Focusing a microscope moves its stage on an upright slide. This part guides that slide and is fixed to the arm. Sizes in mm: x forward from the arm's seat, z up from the focus pinion's axis, y from the middle plane.
- Arm: M3 screws from behind at y ±12, z −36.5 and 37.5; cheeks 35.2 apart; base top at z −52.5, stop bar from z 46.5.
- Slide: brass 60° dovetail, 24 wide at its back (x 9), narrowing forward, 70 long from z −47 when lowest; travel 20.75. It carries a bracket whose back is at x 16.
- Gib: brass, 2 wide along y (1.73 thick, square to its flanks), 56 long from z −29.5, on the +y flank, with dimples at z −23.5, −1.5 and 20.5; play is set by hand tools.
- Rack: on the slide's back, 10 wide, 31 long, reaching x −4. Its lower end must stop at z −25, with up to 111 N.
- A hand on the stage adds 1,630 N mm of tilt.
- 2,000 a year.

Smooth travel without scraping calls for a groove cut in one setting and a gib to take up what error remains. I mill both flanks from 6061 bar. Slide and gib are brass, the slide chromed, so unlike metals rub.

The groove's floor is 26.2 mm wide: 24 for the slide and 2.2 for the gib. It lies 1.1 mm off centre, which keeps the slide itself central. Three M2.5 screws in the +y wall press on the gib's dimples.

The guide is 98 mm long. The slide needs 70 + 20.75 = 90.75 mm, so the floor and the −y flank support all of it against the hand's tilt. On the +y flank only the 56 mm gib does, over at least 52.5 mm of the slide. The front face stops 1 mm short of the bracket.

A 16 mm wide window lets the rack through to the pinion. Its lower edge is the bottom stop: 111 N on 10 × 9 mm is 1.2 MPa. Corners of 3 mm radius leave exactly the rack's width flat.

The four mounting threads are blind in the 9 mm floor, so the groove stays unbroken.

CAD program (build123d, mm):

```python
"""Focus guide, in the microscope's coordinates: the arm's seat is at x = -90, the focus pinion's axis at z = 122.5."""

import math
from collections import namedtuple
from build123d import *

X, Y, Z = Vector(1, 0, 0), Vector(0, 1, 0), Vector(0, 0, 1)
CUT = Mode.SUBTRACT
SIDES = (-1, 1)
PITCH = {2: 0.4, 2.5: 0.45, 3: 0.5, 4: 0.7, 5: 0.8}
Bore = namedtuple("Bore", "at along d depth tap tap_depth sink ream flat", defaults=(0, 0, 0, 0, False))
Gib = namedtuple("Gib", "place high length pitch wall")


def tan(degrees):
    return math.tan(math.radians(degrees))


def at(point, z=Z, x=None):
    return Plane(origin=point, x_dir=x, z_dir=z).location


def on(place, *point):
    return (place * Pos(*point)).position


def way(place, *direction):
    return on(place, *(direction or Z)) - place.position


def tapped(point, along, m, depth):
    return Bore(Vector(point), along, round(m - PITCH[m], 2), depth + 3 * PITCH[m], m, depth)


def beside_gib(gib, out):
    """The three screw lines of a gib, so far outside its back."""
    return [Vector(GIB_W - gib.high / 2 * tan(30) + out, gib.high / 2, k * gib.pitch) for k in (-1, 0, 1)]


def gib_holes(gib):
    return [tapped(on(gib.place, p), way(gib.place, -X), 2.5, gib.wall + 1.8) for p in beside_gib(gib, gib.wall)]


FOCUS = (-0.5, 20.25)
GUIDE_BACK, GUIDE_FACE, GUIDE_W, GUIDE_Z = -90, -75, 34, (71, 169)
SLIDE_BACK = -81
SLIDE_W = 24
RACK_Z = (98, 129)
GUIDE_BOLTS = [(s * 12, z) for z in (86, 160) for s in SIDES]
GIB_W = 2
GIB_ROOM = 2.2
FOCUS_GIB = Gib(at((SLIDE_BACK, SLIDE_W / 2, 121), -Z, Y), GUIDE_FACE - SLIDE_BACK, 56, 22, 4.75)
GUIDE_HOLES = [*[tapped((GUIDE_BACK, y, z), X, 3, 5.5) for y, z in GUIDE_BOLTS], *gib_holes(FOCUS_GIB)]


def turned(z, outside, bore=(), edge=0.3):
    """A round piece from z upward. A step is (diameter, up to z), a cone (diameter, diameter, up to z). Square corners are broken."""
    def corners(steps):
        lows = [z, *(step[-1] for step in steps)]
        return [Vector(d / 2, h) for low, step in zip(lows, steps) for d, h in ((step[0], low), (step[-2], step[-1]))]

    top, inside = outside[-1][-1], corners(bore or [(0, outside[-1][-1])])
    ring = corners(outside) + inside[::-1]
    ring = [p for p, q in zip(ring, ring[1:] + ring[:1]) if p != q]
    points = []
    for before, p, after in zip(ring[-1:] + ring, ring, ring[1:] + ring[:1]):
        a, b = p - before, after - p
        square = edge and p.X and (p.Y in (z, top) or p not in inside) and a.normalized().cross(b.normalized()).Z > 0.999 and min(a.length, b.length) > 2.5 * edge
        points += [p - a.normalized() * edge, p + b.normalized() * edge] if square else [p]
    with BuildPart() as piece:
        with BuildSketch(Plane.XZ):
            Polygon(*points, align=None)
        revolve(axis=Axis.Z)
    return piece.part


def drill(holes):
    for h in holes:
        d = h.ream or h.d
        wide = h.tap or d
        steps = [(h.sink, wide, (h.sink - wide) / 2)] * bool(h.sink) + [(h.tap, h.tap_depth)] * bool(h.tap)
        add(at(h.at, h.along) * turned(-0.5, [(h.sink or wide, 0), *steps, (d, h.depth), (d, 0, h.depth + 0.3 * d * (not h.flat))], edge=0), mode=CUT)


def block(x, y, z, draft=0, r=0, tip=0):
    """A block between two x, two y and two z; it narrows by draft from the first z to the second, where tip rounds it."""
    with BuildPart() as piece:
        with BuildSketch(Plane.XY.offset(z[0])), Locations((sum(x) / 2, sum(y) / 2)):
            RectangleRounded(abs(x[1] - x[0]), abs(y[1] - y[0]), r) if r else Rectangle(abs(x[1] - x[0]), abs(y[1] - y[0]))
        extrude(amount=z[1] - z[0], taper=draft)
        if tip:
            fillet(piece.edges().group_by(Axis.Z)[-(z[1] > z[0])], tip)
    return piece.part


def both(width):
    return -width / 2, width / 2


def dovetail(place, wide, high, length, land=0.5):
    """A 60 degree dovetail along the place's z, on its wide face, narrowing along its y."""
    half = [(wide / 2 - land * tan(30), 0), (wide / 2 - land * tan(30), land)] if land else [(wide / 2, 0)]
    half.append((wide / 2 - high * tan(30), high))
    with BuildPart() as piece:
        with BuildSketch(Plane(place)):
            Polygon(*half, *[(-u, v) for u, v in half[::-1]], align=None)
        extrude(amount=length)
    return piece.part


def guide_window():
    return at((0, 0, 0), X, Y) * block(both(16), (RACK_Z[0] + FOCUS[0], RACK_Z[1] + FOCUS[1] + 1), (GUIDE_BACK, SLIDE_BACK), r=3)


with BuildPart() as guide:
    add(block((GUIDE_BACK, GUIDE_FACE), both(GUIDE_W), GUIDE_Z))
    add([dovetail(at((SLIDE_BACK, GIB_ROOM / 2, GUIDE_Z[0]), Z, -Y), SLIDE_W + GIB_ROOM, 7, 100, 0), guide_window()], mode=CUT)
    drill(GUIDE_HOLES)

result = guide.part
```
